- Rotor of a quarter-turn valve: it sends acid to the nozzle or back to the bottle.
- Datum: where its upright axis crosses the outlet passage.
- PFA body: bore tapered 1:5, 11 mm across at the datum, from 16 mm below to 7.5 mm above. Inlet and outlet, up to 2.5 mm wide, face each other at the datum. The return port is 11 mm below, on the inlet side.
- Under the body: a 1 mm washer of 5.3 mm bore, an O-ring 5 x 2.5 mm squeezed by 0.6 mm, and a clip 1.7 mm thick with a 3.3 mm bore. Together they pull down with about 30 N.
- Lever: hole 7.1 mm with flats 4.7 mm apart, parallel to the outlet passage when dispensing and 0.3 mm off centre, to the right as seen from the inlet, from 19 to 24 mm up; a spring barb catches at 12 mm.
- A finger turns the lever with about 10 N at 20 mm, a quarter turn anticlockwise from above to send acid back to the bottle.
- 2 bar, strong acids, no rubber wetted. 3,000 a year.

The rotor must seal by its own surface in acid, so it is PCTFE, harder than the PFA round it. Turning gives the taper, and the flats and groove are milled.

A 2.5 mm cross bore joins inlet to outlet. On the side, a quarter turn away, a groove 2.5 mm wide and up to 3 mm deep runs down to the return port's height. Turned to the inlet, it joins inlet and return while the cross bore is shut. A 1.25 mm wall separates the two.

With full contact the plug would need a pull of over 50 N to press as hard, and would turn more stiffly. It bears on two lands only: 9 mm round the cross bore and 3 mm below the return port. The 30 N pull gives them roughly 0.8 MPa before friction, four times the liquid's pressure.

The tail is 5 mm, with a 3.2 mm groove for the clip. The 7 mm stem has flats 4.6 mm apart, 0.3 mm off centre so the lever fits one way only, and a shallow rounded groove for its barb.

The model, in build123d:

```python
"""Plug."""

from build123d import *

SEAM = 0.3
BARB = 0.4
BOTTLE_H = 225
OUTLET_H = 37
RETURN_H = 26
OUTLET_Z = BOTTLE_H + OUTLET_H
LEAD_IN = 0.4
ARM_Z = 243
BOSS_H = 37.7
FINGER_L = 7
LEVER_Z = ARM_Z + BOSS_H + SEAM
PLUG_D, PLUG_TAPER, PLUG_TOP, PLUG_FOOT, WAY_D, PLUG_TIGHT, PORT_LAND, FOOT_LAND = 11, 1 / 5, 6, -15.4, 2.5, 0.04, 9, 3
STEM_D, STEM_AF, STEM_OFFSET, STEM_GRIP = 7, 4.6, 0.3, 5  # the flats lie off centre, so the lever fits one way only
TAIL_D = 5
WASHER_T = 1
PLUG_RING = (5, 2.5)
PLUG_SQUEEZE = 0.6
CLIP_T = 1.7
CLIP_GROOVE = 3.2
TAIL_HEAD = 1
BARREL_FOOT = -16
GROOVE_DEPTH = 3
RETURN_DROP = OUTLET_H - RETURN_H
STEM_TOP, STEM_GROOVE = LEVER_Z + STEM_GRIP - 0.5 - OUTLET_Z, LEVER_Z - FINGER_L - OUTLET_Z
CLIP_TOP = BARREL_FOOT - WASHER_T - PLUG_RING[1] + PLUG_SQUEEZE
TAIL_END = CLIP_TOP - CLIP_T - TAIL_HEAD
BASE = (Align.CENTER, Align.CENTER, Align.MIN)
CUT = Mode.SUBTRACT


def turned(profile, mode=Mode.ADD, plane=Plane.XZ, arc=360):
    """Revolves (r, z) points about the plane's upright; (r, z, R) rounds a corner, (r, z, rm, zm) ends an arc."""
    with BuildSketch(plane) as section:
        with BuildLine():
            for a, b in zip(profile, [*profile[1:], profile[0]]):
                ThreePointArc(a[:2], b[2:], b[:2]) if len(b) == 4 else Line(a[:2], b[:2])
        make_face()
        for r, z, radius in (p for p in profile if len(p) == 3):
            fillet(section.vertices().sort_by_distance((r, z))[0], radius)
    return revolve(section.sketch, Axis(plane.origin, plane.y_dir), arc, mode=mode)


def cone(z, over=0):
    """A point on the 1:5 taper of the plug's bore, or so far outside it."""
    return (PLUG_D + PLUG_TAPER * z) / 2 + over, z


def plug_lands():
    """The plug bears only round the cross bore and below the return port, so a light pull seals it and a finger can turn it."""
    seated, foot, port = PLUG_TIGHT / 2, PLUG_FOOT + FOOT_LAND, PORT_LAND / 2
    return [cone(PLUG_FOOT, seated), cone(foot, seated), cone(foot + 1, -0.2), cone(-port - 1, -0.2), cone(-port, seated), cone(port, seated), cone(PLUG_TOP, -0.3)]


stem, tail, neck = STEM_D / 2, TAIL_D / 2, CLIP_GROOVE / 2
with BuildPart() as piece:  # an O-ring on its tail, outside the liquid, draws it into the taper with about 30 N and takes up creep and wear
    turned([(0, TAIL_END), (tail - LEAD_IN, TAIL_END), (tail, TAIL_END + LEAD_IN), (tail, CLIP_TOP - CLIP_T), (neck, CLIP_TOP - CLIP_T), (neck, CLIP_TOP + 0.1),
            (tail, CLIP_TOP + 0.1), (tail, PLUG_FOOT), *plug_lands(), (stem, PLUG_TOP), (stem, STEM_GROOVE - 0.8), (stem, STEM_GROOVE + 0.8, stem - BARB, STEM_GROOVE),
            (stem, STEM_TOP - 0.5), (stem - 0.5, STEM_TOP), (0, STEM_TOP)])
    Cylinder(WAY_D / 2, 2 * PLUG_D, rotation=(0, 90, 0), mode=CUT)  # from inlet to outlet
    with BuildSketch(Plane.XZ.offset(PLUG_D / 2 - GROOVE_DEPTH)):  # a quarter turn left joins the inlet, at +X, to the return port
        with Locations((0, -RETURN_DROP / 2)):
            SlotCenterToCenter(RETURN_DROP, WAY_D, rotation=90)
    extrude(amount=PLUG_D, mode=CUT)
    with Locations((0, STEM_OFFSET, STEM_TOP - STEM_GRIP - 0.5)), GridLocations(0, STEM_AF + STEM_D, 1, 2):
        Box(PLUG_D, STEM_D, PLUG_D, align=BASE, mode=CUT)

result = piece.part
```
